Design the shaft that drives the two toothed belts of a case conveyor, 12 a year. Positions are along the shaft from the conveyor's middle.

Two pulleys with 25 mm bores sit at -75 and +75 mm; their keys are centred at -93 and +93 mm. Flanged bearing units with 25 mm bores and set screws occupy 145 to 181 mm on both sides. A gear motor with a 25 mm hollow shaft slides on from the positive end and fills 195 to 295 mm. Pulleys and gear motor have keyways for 8 x 7 x 40 mm keys.

The motor gives 80 Nm, and 160 Nm at peak. Pitch radius is about 48 mm. The shaft starts and stops at every index, some 370 times an hour, and gets dripped on. With its pulleys on, it is lowered into the conveyor from above before the bearings go on.

Every bore is 25 mm, so the shaft can be one plain diameter: bright 17-4PH stainless bar, bought aged to H1025 and faced to 480 mm, from -185 to +295. Pulleys, bearings and motor slide on from the ends and no shoulders are turned. Stainless copes with the drips.

Three keyseats, 8 mm wide, 40 long and 4 deep, lie at -93, +93 and +245 mm. The last is midway along the motor's bore.

At 160 Nm the belts pull 3.3 kN together, 1.67 kN on each pulley, about 86 mm from the nearer bearing. That bends the shaft with 143 Nm. At the keyseat this is about 115 MPa with 57 MPa of shear, or 150 MPa combined. Running at 80 Nm halves it. Belt tension and the overhung motor come on top, so the belts should be set no tighter than they need.

Fatigue decides the steel, as 160 Nm can come at every start. The bending reverses with each turn, and the end of a keyseat about doubles it, to 230 MPa. 304 endures about 240 MPa, which leaves nothing for the shear, the belt tension and the motor, so a shaft of 304 could crack at a pulley's keyseat. 17-4PH at H1025 endures about 500 MPa. Both figures are for small polished specimens, and a machined 25 mm bar of 17-4PH keeps about 310 MPa. The bending is full at the inner end of a pulley's keyseat, where only half the torque is left, with 29 MPa of shear. With both doubled, the combined stress there is 250 MPa. That leaves 60 MPa for belt tension and motor, or about 0.4 kN more on each pulley.

CAD program (CadQuery, mm):

```python
"""Drive shaft, of 17-4PH stainless bar aged to H1025; 304 would tire at the keyseats."""

import cadquery as cq

CASE_BELT_Y = 75
SHAFT_D = 25
SIDES = (-1, 1)

GEAR_Y = 195
GEAR_W = 100
SHAFT_END = 185
SHAFT_KEY = (8, 7, 40)
KEY_FLOOR = SHAFT_D / 2 - 4
PULLEY_KEYS = [s * (CASE_BELT_Y + 18) for s in SIDES]
GEAR_KEY = GEAR_Y + GEAR_W / 2
end = GEAR_Y + GEAR_W
keys = PULLEY_KEYS + [GEAR_KEY]

shaft = (
    cq.Workplane("XY", origin=(0, 0, -SHAFT_END))
    .circle(SHAFT_D / 2)
    .extrude(SHAFT_END + end)
    .edges("%CIRCLE")
    .chamfer(1)
)

keyseats = (
    cq.Workplane("ZX", origin=(0, KEY_FLOOR, 0))
    .pushPoints([(z, 0) for z in keys])
    .slot2D(SHAFT_KEY[2], SHAFT_KEY[0])
    .extrude(SHAFT_KEY[0])
)

result = shaft.cut(keyseats)
```
